A tracked site robot has a welded deck, and this rail forms each long side of it. Measure x from the rail's front end and z from its underside.
- Six cross joists, 180 high and 80 wide, butt against the inner face at x = 40, 1,155, 1,505, 2,105, 2,405 and 3,055. Those at 1,155 and 2,405 stand on the undercarriage's posts. Behind them, only the two side rails carry the deck.
- Floor plates lie on top, so its top is level with the joists.
- A rounded corner piece, 180 high, takes over at x = 3,575.
- Lamps and sensors sit on the outer face at x = 292, 533, 3,120 and 3,368, z = 94. Each has an M12 barrel that passes right through. Its thread runs from 70 to 100 mm behind the outer face, for a nut 10.8 high and then a plug.
- On one side, a jack's sleeve is welded to the inner face over the last 110 mm. The jack's axis is at x = 3,545, and it pushes up with up to 50 kN.
- Outdoors, mud and rain.
- 120 a year.

The joists and floor fix the height at 180, and the barrels settle the width. At 80 wide, the nut ends 91 mm behind the outer face, which leaves 9 mm of barrel for the plug.

The jack gives the worst load. The last joist hangs on the rails and can't hold them down, so the lever runs to the joist on the rear posts. This rail is right beside the jack and takes nearly all of its push. Taken by this rail alone, 50 kN acts 1,100 mm beyond that joist's face, which makes 55 kN m. On a standard 180 x 80 x 5 hollow section, with a section modulus of about 108,000 mm³, that is 509 MPa. S355 yields at 355 MPa, so such a rail would bend.

So the rail is a box of the same outline, welded from S355 plate: flanges 80 x 20 and webs 140 x 8. Its section modulus of about 269,000 mm³ brings the stress down to 204 MPa, a factor of 1.7 on the 345 MPa at which 20 mm plate yields.

The rail is 3,575 long and weighs 153 kg, against 68 kg for the hollow section. The webs are bevelled 5 mm deep along both edges. The four seams are welded from outside and ground flush, so that the joists and the jack's sleeve lie flat against the inner face. It fits all its neighbours and carries the jack's load. Four 13.5 mm holes go through both walls, which clears the M12 barrels. They lie 4 mm from mid-height, where bending stress is lowest. As the holes pass through both walls, the same rail fits either side.

CAD program (CadQuery, mm):

```python
"""Deck rail. Its front end is at x = -905 and its underside at z = 716; y = 0 is the middle of its width."""

import cadquery as cq

CLEAR = {3: 3.4, 4: 4.5, 5: 5.5, 6: 6.6, 8: 9, 10: 11, 12: 13.5, 16: 17.5, 20: 22}  # ISO 273 medium

NOSE_X, TAIL_X, CORNER_R = -910, 2800, 130
FLOOR_Z, FLOOR_T, DECK_H, DECK_W = 900, 4, 180, 80
DECK_Z = (FLOOR_Z - FLOOR_T - DECK_H, FLOOR_Z - FLOOR_T)
FLANGE_T, WEB_T = 20, 8  # they carry the jack's push to the joist on the rear posts
MARKER_X = (-372, 2215)
SONAR_X = (-613, 2463)
LAMP_Z = 810


def make_deck_rail():
    """A box welded from four plates; its seams are ground flush."""
    xs = (NOSE_X + 5, TAIL_X - CORNER_R)
    rail = (
        cq.Workplane("YZ", origin=(xs[0], 0, sum(DECK_Z) / 2))
        .rect(DECK_W, DECK_H)
        .rect(DECK_W - 2 * WEB_T, DECK_H - 2 * FLANGE_T)
        .extrude(xs[1] - xs[0])
    )
    holes = (
        cq.Workplane("XZ")
        .pushPoints([(x, LAMP_Z) for x in MARKER_X + SONAR_X])
        .circle(CLEAR[12] / 2)
        .extrude(DECK_W, both=True)
    )
    return rail.cut(holes)


result = make_deck_rail()
```
